- In a welding gun, ties the push rod and two guide rods to the moving electrode arm.
- Datum: push rod axis, which is also the electrode's; y across the gun, z toward its open side.
- Push rod: 35 diameter, M8 thread in its end. Guide rods: 12 diameter at (±34, 30), M6 threads. All three end in one plane.
- Electrode arm, on the other face, over an insulating sheet: two M8 screws at (0, ±32).
- Fixed frame: side plates at y ±55; the fixed arm begins at z −60.
- Squeeze 3 kN lasting, 6 kN peak. The ball screw adds up to 11 N m of twist about the push rod.
- It moves with the electrode, so weight counts. 400 a year.

The squeeze runs straight from push rod to electrode, so the yoke is only pressed there. Its real work is the twist: 11 N m at 45 mm puts about 120 N on each guide rod. An 18 mm plate of 6061-T6 is ample for that, and light.

Each rod sits in a seat 3 mm deep. The seats hold the spacing, and all three are milled in one set-up, because rods out of parallel would bind in their bushes. Screws enter from the arm's side with their heads sunk, which leaves that face flat for the insulating sheet.

The arm's two M8 threads go right through the plate. The outline is wide at the guide rods and narrows toward the lower arm screw. It stays 10 mm inside the side plates and 16 mm clear of the fixed arm.

CAD program (build123d, mm):

```python
"""Rod yoke.

The origin here is the robot's wrist centre, not the brief's datum: x runs along the push rod toward the electrode, and the push rod's axis lies at y 0, z 110.
"""

from collections import namedtuple
from math import radians, tan
from build123d import *

X, Y, Z = Vector(1, 0, 0), Vector(0, 1, 0), Vector(0, 0, 1)
LEAD_IN = 0.5
O_LEAD, O_LEAD_ANGLE = 2.5, 30  # the cone that an O-ring enters by
PITCH = {3: 0.5, 4: 0.7, 5: 0.8, 6: 1, 8: 1.25, 10: 1.5, 12: 1.75, 16: 2, 20: 2.5}
CLEAR = {3: 3.4, 4: 4.5, 5: 5.5, 6: 6.6, 8: 9, 10: 11, 12: 13.5, 16: 17.5, 20: 22}
SINK = {5: 10, 6: 11, 8: 15, 10: 17.5, 12: 20}  # counterbores for cap screws


def grid(firsts, seconds):
    return [(a, b) for a in firsts for b in seconds]


Holes = namedtuple("Holes", "way points d depth thread pitch ream counter tip", defaults=(0, 0, False, None, 180))
Seat = namedtuple("Seat", "way point d depth cored fit o_ring through", defaults=(False, False))
Flat = namedtuple("Flat", "way point size stock cored walled")


def point(way, level, spot=(0, 0)):
    a, b = spot
    return Vector(level, a, b) if way.X else Vector(a, level, b) if way.Y else Vector(a, b, level)


def facing(way, origin=(0, 0, 0)):
    return Plane(origin, x_dir=Y if abs(way.X) > 0.9999 else X if abs(way.X) < 0.001 else Z, z_dir=way)


def drilled(way, level, spots, d, depth, counter=None):
    return Holes(way, [point(way, level, s) for s in spots], d, depth, counter=counter)


def tapped(way, level, spots, size, thread, depth=None, pitch=None):
    """Tapped holes, drilled three pitches deeper unless a depth is given."""
    pitch = pitch or PITCH[size]
    return Holes(way, [point(way, level, s) for s in spots], size, depth or thread + 3 * pitch, thread, pitch)


def seat(way, level, spot, d, depth, cored=0, fit=True):
    """A round seat with a flat floor; one that fits has a lead-in."""
    return Seat(way, point(way, level, spot), d, depth, cored, fit)


def moved(spots, by):
    return [(a + by[0], b + by[1]) for a, b in spots]


def outline(corners):
    """A sketch through corners (x, y) or (x, y, radius)."""
    area = sum(a[0] * b[1] - b[0] * a[1] for a, b in zip(corners, [*corners[1:], corners[0]]))
    with BuildSketch(mode=Mode.PRIVATE) as sketch:
        Polygon(*[c[:2] for c in (corners if area > 0 else corners[::-1])], align=None)
        for x, y, *radius in corners:
            if radius and radius[0]:
                fillet(sketch.vertices().sort_by_distance((x, y, 0))[0], radius[0])
    return sketch.sketch


def oblong(x0, x1, y0, y1, radius=0):
    return [(x0, y0, radius), (x1, y0, radius), (x1, y1, radius), (x0, y1, radius)]


def spun(profile, place=Location()):
    """The solid that a profile of (radius, height) sweeps about the z of a place."""
    return place * Solid.revolve(Plane.XZ * outline(profile).face(), 360, Axis.Z)


def cutter(cut):
    """The metal that one feature takes away: above its own z = 0 for a flat, below it for a seat or a hole."""
    if isinstance(cut, Flat):
        if isinstance(cut.size, tuple):
            w, h = cut.size
            return Solid.extrude(outline(oblong(-w / 2, w / 2, -h / 2, h / 2, 11)).face(), Z * (cut.stock + 1))
        return Solid.make_cylinder(cut.size / 2, cut.stock + 1)
    r = cut.d / 2
    if isinstance(cut, Seat):
        wide, deep = (O_LEAD * tan(radians(O_LEAD_ANGLE)), O_LEAD) if cut.o_ring else (LEAD_IN, LEAD_IN)
        mouth = [(r + wide, 0), (r, -deep)] if cut.fit else [(r, 0)]
        end = [(r, LEAD_IN - cut.depth), (r + LEAD_IN, -cut.depth)] if cut.through else [(r, -cut.depth)]
        return spun([(0, 0), *mouth, *end, (0, -cut.depth)])
    mouth = [(cut.counter[0] / 2, 0), (cut.counter[0] / 2, -cut.counter[1]), (r, -cut.counter[1])] if cut.counter else [(r, 0)]
    core = r - cut.pitch / 2
    end = [(r, -cut.thread), (core, -cut.thread), (core, -cut.depth)] if 0 < cut.thread < cut.depth else [(r, -cut.depth)]
    return spun([(0, 0), *mouth, *end, (0, -cut.depth - core * tan(radians(90 - cut.tip / 2)))])


def machine(cuts):
    """Cuts faces, seats and holes into the part that is being built."""
    for cut in cuts:
        tool = cutter(cut)
        add([facing(cut.way, p).location * tool for p in (cut.points if isinstance(cut, Holes) else [cut.point])], mode=Mode.SUBTRACT)


ELECTRODE = (0, 110)
YOKE = (779, 797)
ROD_SEAT = 3
Milled = namedtuple("Milled", "way levels corners cuts")


def across(way, level):
    """The plane on which a sketch's x and y are the spots' two coordinates."""
    return Plane.YZ.offset(level) if way.X else Plane.XZ.offset(-level) if way.Y else Plane.XY.offset(level)


GUIDES_AT = grid((-34, 34), [140])
YOKE_SPOTS = moved(grid([0], (-32, 32)), ELECTRODE)
ROD_BOLTS = {size: drilled(X, YOKE[1], spots, CLEAR[size], YOKE[1] - YOKE[0] - ROD_SEAT, counter=(SINK[size], size + 1)) for size, spots in ((8, [ELECTRODE]), (6, GUIDES_AT))}
ROD_YOKE = Milled(X, YOKE, [(-45, 154, 10), (-45, 124, 10), (-14, 66, 10), (14, 66, 10), (45, 124, 10), (45, 154, 10)], [
    seat(-X, YOKE[0], ELECTRODE, 35, ROD_SEAT), *[seat(-X, YOKE[0], spot, 12, ROD_SEAT) for spot in GUIDES_AT], *ROD_BOLTS.values(), tapped(X, YOKE[1], YOKE_SPOTS, 8, 18, 18)])
milled = ROD_YOKE

low, high = milled.levels
with BuildPart() as part:
    extrude(across(milled.way, low) * outline(milled.corners), high - low, dir=milled.way)
    machine(milled.cuts)

result = part.part
```
